Background: a candlestick in the form of a daffodil has a small side blossom with six petals. Two identical pieces, nested and turned 60° to each other, make them. Distances are along the blossom's axis, from the back of the rear piece.

- Both pieces thread onto a 3 mm wire and are brazed to it.
- A trumpet sits in the middle. Its narrow end is about 7.2 mm across outside, and should come to rest in the front piece, 3.85 mm from the datum.
- The large flower above leaves room for a radius of 40 mm.
- Dusting and bumps put 3 N on a tip, which must not bend it for good. Tips must not prick.
- The blossom should look open, with the trumpet standing well clear of the petals.
- Two per candlestick: 4,000 a year.

Each piece has three lobes on a common hub, laser-cut from 0.6 mm DC01 steel and dished in one stroke. At 4,000 a year one simple form tool is worth having, and the shape has no undercut.

The hub has a 3.2 mm hole for the wire. Round it the sheet rises as a funnel, 33° from the axis. The second piece nests in the first there, 1.1 mm further forward, and the trumpet's end wedges in the second. The funnel then rolls over on a 16 mm radius until the petals lie almost flat, 17 mm in front of the back. That gives the open look and leaves the trumpet standing free.

A lobe is 18 mm wide at 15 mm radius and ends about 34 mm out, so the blossom is 68 mm across. The curved root stiffens the thin sheet against a push on the tip. Points are rounded to a radius of about 1.65 mm.

The part in CadQuery (millimetres):

```python
"""Small petals."""

import math

import cadquery as cq

SHEET = 0.6  # thickness of the petals
TIP_R = 1  # half the width of a petal's tip where its rounding starts, so that it doesn't prick
PLAY = 0.2
WIRE_D = 3
HEIGHT = 250
LOBES = 3  # two layers make six petals
SMALL_PETALS = dict(t=SHEET, hole=WIRE_D + PLAY, hub=5, line=[(0, 0), (2.7, 0), (14, 17.5), (38, 17)], bends=[1.8, 16],
                    edge=[(1.5, 2), (7, 6), (15, 9), (26, 7), (33.5, TIP_R)])


def wall(line, bends, thickness):
    """The section of a sheet that lies on the left of a path of (radius, height) with rounded bends."""
    points = [cq.Vector(*p) for p in line]
    normals = [cq.Vector(a.y - b.y, b.x - a.x).normalized() for a, b in zip(points, points[1:])]
    near, far = [], []  # start, middle and end of each bend on both sides of the sheet
    for corner, radius, before, after in zip(points[1:], bends, normals, normals[1:]):
        middle = (before + after).normalized()
        turn = math.copysign(radius, before.cross(after).z)  # positive to the left
        centre = corner + middle * (turn / middle.dot(before))
        for side, r in (near, turn), (far, turn - thickness):
            side.append([(centre - n * r).toTuple()[:2] for n in (before, middle, after)])

    first = points[0] + normals[0] * thickness
    last = points[-1] + normals[-1] * thickness
    section = cq.Workplane("XZ").moveTo(*line[0])
    for start, middle, end in near:
        section = section.lineTo(*start).threePointArc(middle, end)
    section = section.lineTo(*line[-1]).lineTo(last.x, last.y)
    for start, middle, end in reversed(far):
        section = section.lineTo(*end).threePointArc(middle, start)
    return section.lineTo(first.x, first.y).close()


def blade(right, left):
    """The outline of a petal: two curved edges and a blunt tip."""
    return (
        cq.Workplane("XY")
        .moveTo(*right[0])
        .spline(right[1:], includeCurrent=True)
        .tangentArcPoint(left[-1], relative=False)
        .spline(left[-2::-1], includeCurrent=True)
        .close()
    )


size = SMALL_PETALS

lobe = blade([(r, -w) for r, w in size["edge"]], size["edge"]).extrude(HEIGHT, both=True)
outline = cq.Workplane("XY").circle(size["hub"]).extrude(HEIGHT, both=True)
for i in range(LOBES):
    outline = outline.union(lobe.rotate((0, 0, 0), (0, 0, 1), i * 360 / LOBES))
hole = cq.Workplane("XY").circle(size["hole"] / 2).extrude(HEIGHT, both=True)

layer = (
    wall(size["line"], size["bends"], size["t"])
    .revolve(360, (0, 0, 0), (0, 1, 0))
    .intersect(outline)
    .cut(hole)
)

result = layer
```
